Three slotted sensors stand beside a linear rail, and each needs a bracket that slides along it.

- Datum: y from the rail's centre, z from the bench, x from the sensor's middle.
- Fixing: the face of a slotted strip at y = 34.8, with its slot at z = 15. Two M2.5 screws, 9 apart, go into a nut plate behind it.
- Sensor: base at z = 3.5, slot centred on y = 52. Its ears span 26.2 across the rail and have holes at y = 42.5 and 61.5, for M2.5 screws from above. Its fork is 6.2 wide along x and stands in front of the fixing screws.
- A 1.5 mm key must reach the fixing screws with the sensor on.
- A carriage passes above z = 23.
- Load: the hand force of plugging in a cable.
- 3,600 a year.

An L of sheet steel joins an upright face to a level one with a single bend. It is laser cut, bent and zinc plated, and needs no tooling of its own.

The sheet is 2.66 thick, so an M2.5 thread in the foot gets nearly six turns and no loose nuts are needed under the sensor. The foot's underside then stays 0.84 off the bench.

The foot is 10 wide and reaches y = 66.5, just past the sensor's ears. The upright is 17 wide above z = 10, to take two screws 9 apart; these stop the bracket from twisting when a plug is pushed in. At 4.5 from the middle, the screws let a key pass beside the fork, which ends at 3.1. The upright stops at z = 19, 4 below the carriage.

The foot's holes are drilled and tapped after bending, so they keep their distance from the strip.

The model, in build123d:

```python
"""Sensor holder."""

import functools
from build123d import *

CLEARANCE = {2.5: 2.9, 3: 3.4, 4: 4.5, 5: 5.5}
rail_width = 60
wall_setback = 0.5
wall_y = rail_width / 2 - wall_setback
side_hole_z = 15
sheet = 2.66
bend_r = 1.5
plate_corner = 1.5
strip_thickness = 5.3
strip_face_y = wall_y + strip_thickness
holder_screw_pitch, holder_width, holder_foot_width = 9, 17, 10  # a 1.5 mm key passes beside the sensor's fork
holder_top, holder_neck_z, holder_reach_y = 19, 10, 66.5
sensor_y, sensor_z = 52, 3.5
sensor_ear_pitch = 19
BELOW = (Align.CENTER, Align.CENTER, Align.MAX)


def facing(normal, places):
    """Planes for holes in a face with this outward normal."""
    return [Plane(origin=p, z_dir=normal) for p in places]


def folded(points, thickness):
    """The section of a bent strip about its middle line."""
    with BuildSketch(Plane.YZ) as section:
        with BuildLine():
            FilletPolyline(*points, radius=bend_r + thickness / 2)
        trace(line_width=thickness)
    return section.sketch


@functools.cache
def make_sensor_holder():
    y, z = strip_face_y + sheet / 2, sensor_z - sheet / 2
    with BuildPart() as holder:
        extrude(folded([(y, holder_top), (y, z), (holder_reach_y, z)], sheet), amount=holder_foot_width / 2, both=True)
        with BuildSketch(Plane.XZ.offset(-strip_face_y)):
            with Locations((0, (holder_top + holder_neck_z) / 2)):
                RectangleRounded(holder_width, holder_top - holder_neck_z, plate_corner)
        extrude(amount=-sheet)
        with Locations(*facing((0, 1, 0), [(s * holder_screw_pitch / 2, y, side_hole_z) for s in (-1, 1)])):
            Hole(CLEARANCE[2.5] / 2)
        with Locations(*[(0, sensor_y + s * sensor_ear_pitch / 2, sensor_z) for s in (-1, 1)]):
            Cylinder(2.5 / 2, sheet, align=BELOW, mode=Mode.SUBTRACT)
    return holder.part


result = make_sensor_holder()
```
